Job: a loose jaw that draws two dovetail edges together, and so locks a clamp body onto a bar. The setter slackens it, slides the clamp along and tightens again.

Measure x outward from the bar's centre plane and z from the screws' axis. The bar's edge is at x = 11, z = -3.75, rounded to 0.5 mm, and its 45 degree flank runs back inward below that over 4 mm. The clamp body has the mirror image of it at z = +3.75, with its edge cut back to x = 10. Between the two, the body's end face stands at x = 4 and must never be touched.

Two M4 screws, 12 mm apart along the bar, pass through the jaw into that face and pull with 1.5 kN each. They are 20 mm long under a 0.5 mm washer and need at least 8 mm of thread. The clamp is 20 mm wide. The jaw must also prop the body's tail at its right height over the bar. Quantity: 1,500 a year.

Two 45 degree vees, back to back, turn the screws' 3 kN into a grip on both edges, about 1.5 kN at each. The section is constant, so the jaw is milled from flat bar and cut to the clamp's 20 mm width.

Between the vees a tongue 7.5 mm high fills the space from bar to body without play. Without it, the clamp's tail would be pulled down toward the bar. The tongue ends at x = 5, which leaves 1 mm to the body's face, so the screws always pull on the vees.

The back is at x = 15. That leaves 4 mm of metal behind the vees, and 8.5 mm of each screw in the body. The roots are where the lips would crack, so they have a 0.4 mm radius and the material is 7075, ordered as T7351: the screws load the roots all the time, and the T6 temper is prone to stress corrosion. The section is symmetrical and works either way up. The screw holes are 4.5 mm.

The model, in FreeCAD:

```python
"""Clamp jaw. x is the brief's x; the brief's z is y here, and z runs along the bar."""

import FreeCAD as App
import Part
from FreeCAD import Vector

EDGE = 0.3  # broken edges and lead-ins
CLEAR = {3: 3.4, 4: 4.5, 5: 5.5}
RAIL_W = 22
CLAMP_W, CLAMP_H = 20, 15
CLAMP_SEAT = 3.75  # from the screws' axis to each dovetail seat
CLAMP_HEEL = -4  # the clamp body's end face, at the brief's x = 4: the body's own x runs the other way
JAW_BACK = 15
SCREW_PITCH = 12  # the jaw's two M4 screws, along the bar
JAW_GAP = 1  # from the tongue's end to the clamp body's face; in height the tongue has no play, as it seats on the bar and props the clamp's tail
ROOT_R = 0.4
CLAMP_LAND = 0.7
JAW = (JAW_BACK, RAIL_W / 2, CLAMP_SEAT, CLAMP_H, JAW_GAP - CLAMP_HEEL, CLAMP_LAND, CLAMP_W)


def wedge(back, tip, seat, height, tongue, land, length):
    """A clamping strip: two vees that draw two dovetails together. Its back lies at x = back, the dovetails' edges at x = tip."""
    lip = tip - (height / 2 - seat) + land
    half = [(back, height / 2), (lip, height / 2), (lip, height / 2 - land), (tip, seat), (tongue, seat)]
    corners = half + [(x, -y) for x, y in reversed(half)]
    points = [Vector(x, y, -length / 2) for x, y in corners]
    strip = Part.Face(Part.makePolygon(points + points[:1])).extrude(Vector(0, 0, length))

    roots = [Vector(tip, y, 0) for y in (-seat, seat)]
    strip = strip.makeFillet(
        ROOT_R, [e for e in strip.Edges if any(e.CenterOfMass.distanceToPoint(p) < 1e-4 for p in roots)]
    )
    strip = strip.makeChamfer(
        EDGE,
        [
            e
            for e in strip.Edges
            if abs(abs(e.CenterOfMass.y) - height / 2) < 1e-4 and e.CenterOfMass.x > lip + EDGE
        ],
    )

    holes = [
        Part.makeCylinder(CLEAR[4] / 2, back - tongue + 2, Vector(tongue - 1, 0, z), Vector(1, 0, 0))
        for z in (-SCREW_PITCH / 2, SCREW_PITCH / 2)
    ]
    return strip.cut(holes)


result = wedge(*JAW)
Part.show(result)
```
